Close the top of a toy drone's battery case for good, so that no child can reach the cell; 100,000 a year. The ABS case's rim is 21.6 × 71.5 mm outside, with 2.3 mm corners and 1 mm walls. Measured down from the rim: the pouch cell's top is at 1.1 mm, from 20.5 to 68.5 mm behind the front end, and it swells with age; a circuit board's loose top face is at 7.2 mm, in the front 17 mm. The board's socket, 8.6 mm wide, ends 6.9 mm behind the front, and its top is at 1.8 mm; plugging in pushes it rearward. Board and socket can slide only 0.02 mm forward, where the board's square corners meet the case's rounded ones, and 0.06 mm rearward, where a bulkhead stops the board. The pack slides front-first under lips 1.2 mm above the rim, and may fall 1.5 m.

A permanent closure with no room for screws points to ultrasonic welding, so the lid is ABS like the case. It is moulded with a small ridge along its edge, which melts in the weld and ends as a bead 0.25 mm deep inside the rim.

The plate is 1 mm thick, which leaves 0.2 mm under the lips. Its front edge falls by 0.35 mm over 3 mm, so that it finds its way under them.

Low ribs, 0.8 mm deep and 0.1 mm clear of the walls, locate the lid at both ends only. Apart from the weld bead at the edge, nothing hangs over the cell, which keeps its 1.1 mm for swelling.

At the front the lid also holds the board. Two posts 7.2 mm long press it on its seats, and a 6 mm wide tongue bears on the socket's rear, to take the plug's push off the solder joints. A tongue 0.15 mm clear of the socket would fail to: the board meets the bulkhead after 0.06 mm, so the joints would take the push. The tongue is therefore drawn to overlap the socket, by 0.05 mm at its tip and, with the draft, by 0.08 mm at the socket's top. A 0.4 mm bevel on the tip leads it past the socket's edge. The board has no room to give way, so the lid moves rearward instead, within the ribs' 0.1 mm, and is welded there. Even if it sits the full 0.1 mm rearward, the gap is only 0.02 mm, and the socket still meets the tongue before the board meets the bulkhead.

The model, in FreeCAD:

```python
"""Battery lid. As welded: the energy director has run into a bead inside the tray's rim.

The rim is at z = 13.6, with the lid's top upward, and the front end is at y = -20.
"""

import math

import FreeCAD as App
import Part
from FreeCAD import Vector

WALL = 1
BELLY_X = 12
LIP_RAMP = (3, 0.6)
PACK_X, PACK_Y, PACK_Z, PACK_WALL, PACK_R = 10.8, (-20, 51.5), (WALL, 14.6), 1, 2.3
PACK_RIM = PACK_Z[1] - PACK_WALL
BEAD_W = 0.5
BEAD_H = 0.25
CELL_L = 48
CUSHION_T = 2
CELL_Y = PACK_Y[1] - PACK_WALL - CUSHION_T - CELL_L / 2
PACK_BOARD_Z = 5.6
PACK_BOARD_T = 0.8
PACK_BOARD_L = 16
PACK_BOARD_Y, PACK_BOARD_TOP = PACK_Y[0] + PACK_WALL + 0.4 + PACK_BOARD_L / 2, PACK_BOARD_Z + PACK_BOARD_T
BLADE_Z = 9.4
SOCKET_L = 5.6
SOCKET_Y = PACK_Y[0] + PACK_WALL + 0.3


def lean(height, angle):
    return height * math.tan(math.radians(angle))


def both(shape):
    """A feature of the left side and its twin on the right."""
    return [shape, shape.mirror(Vector(0, 0, 0), Vector(1, 0, 0))]


def block(x0, x1, y0, y1, start, end, flare):
    """A box drawn at height start; its sides spread toward end by the angle flare."""
    def outline(z, grow):
        return Part.makePolygon([
            Vector(x0 - grow, y0 - grow, z),
            Vector(x1 + grow, y0 - grow, z),
            Vector(x1 + grow, y1 + grow, z),
            Vector(x0 - grow, y1 + grow, z),
            Vector(x0 - grow, y0 - grow, z),
        ])

    return Part.makeLoft([outline(start, 0), outline(end, lean(end - start, flare))], True, True)


def across(points, x0, x1):
    """A side profile of (y, z) points, drawn out from x0 to x1."""
    corners = [Vector(x0, y, z) for y, z in points]
    return Part.Face(Part.makePolygon(corners + corners[:1])).extrude(Vector(x1 - x0, 0, 0))


def pack_plan(wall, bottom, top):
    """The battery's outline at its rim, less a wall."""
    box = Part.makeBox(
        2 * (PACK_X - wall), PACK_Y[1] - PACK_Y[0] - 2 * wall, top - bottom,
        Vector(-PACK_X + wall, PACK_Y[0] + wall, bottom),
    )
    upright = [e for e in box.Edges if abs(e.Vertexes[0].Z - e.Vertexes[-1].Z) > 0.01]
    return box.makeFillet(PACK_R - wall, upright)


def lid_plate():
    """Nothing stands under it over the cell."""
    run, rise = LIP_RAMP
    front, tip = SOCKET_Y + SOCKET_L - 0.05, BLADE_Z - 0.6  # of the tongue; it overlaps the socket, and so moves the lid rearward in its play

    # locates in the tray, at both ends
    rib = pack_plan(PACK_WALL + 0.1, PACK_RIM - 0.8, PACK_RIM)
    rib = rib.cut(pack_plan(2 * PACK_WALL + 0.1, PACK_RIM - 0.8, PACK_RIM))
    gap = (PACK_BOARD_Y - 3, CELL_Y + CELL_L / 2 + 0.4)
    rib = rib.cut(Part.makeBox(2 * PACK_X, gap[1] - gap[0], 20, Vector(-PACK_X, gap[0], 0)))

    lid = pack_plan(0, PACK_RIM, PACK_Z[1])
    lid = lid.makeChamfer(0.2, [e for e in lid.Edges if e.CenterOfMass.z > PACK_Z[1] - 0.01])
    lid = lid.cut(across([(PACK_Y[0], PACK_Z[1] - 0.35), (PACK_Y[0] + run, PACK_Z[1]), (PACK_Y[0], PACK_Z[1] + rise)], -BELLY_X, BELLY_X))  # lead-in
    posts = both(block(7.8, 8.9, PACK_BOARD_Y - 6.6, PACK_BOARD_Y - 4.8, PACK_BOARD_TOP, PACK_RIM, 0.6))  # hold the board on its seats
    tongue = block(-3, 3, front, SOCKET_Y + SOCKET_L + 1.15, tip, PACK_RIM, 0.6)  # takes the plug's push
    tongue = tongue.cut(across([(front - 0.1, tip - 0.1), (front + 0.5, tip - 0.1), (front - 0.1, tip + 0.5)], -4, 4))  # bevel, leads the tongue past the socket's edge
    return lid.multiFuse([rib, tongue] + posts)


bead = pack_plan(PACK_WALL + 0.02, PACK_RIM - BEAD_H, PACK_RIM)
bead = bead.cut(pack_plan(PACK_WALL + BEAD_W, PACK_RIM - BEAD_H, PACK_RIM))

result = lid_plate().fuse(bead).removeSplitter()
Part.show(result)
```
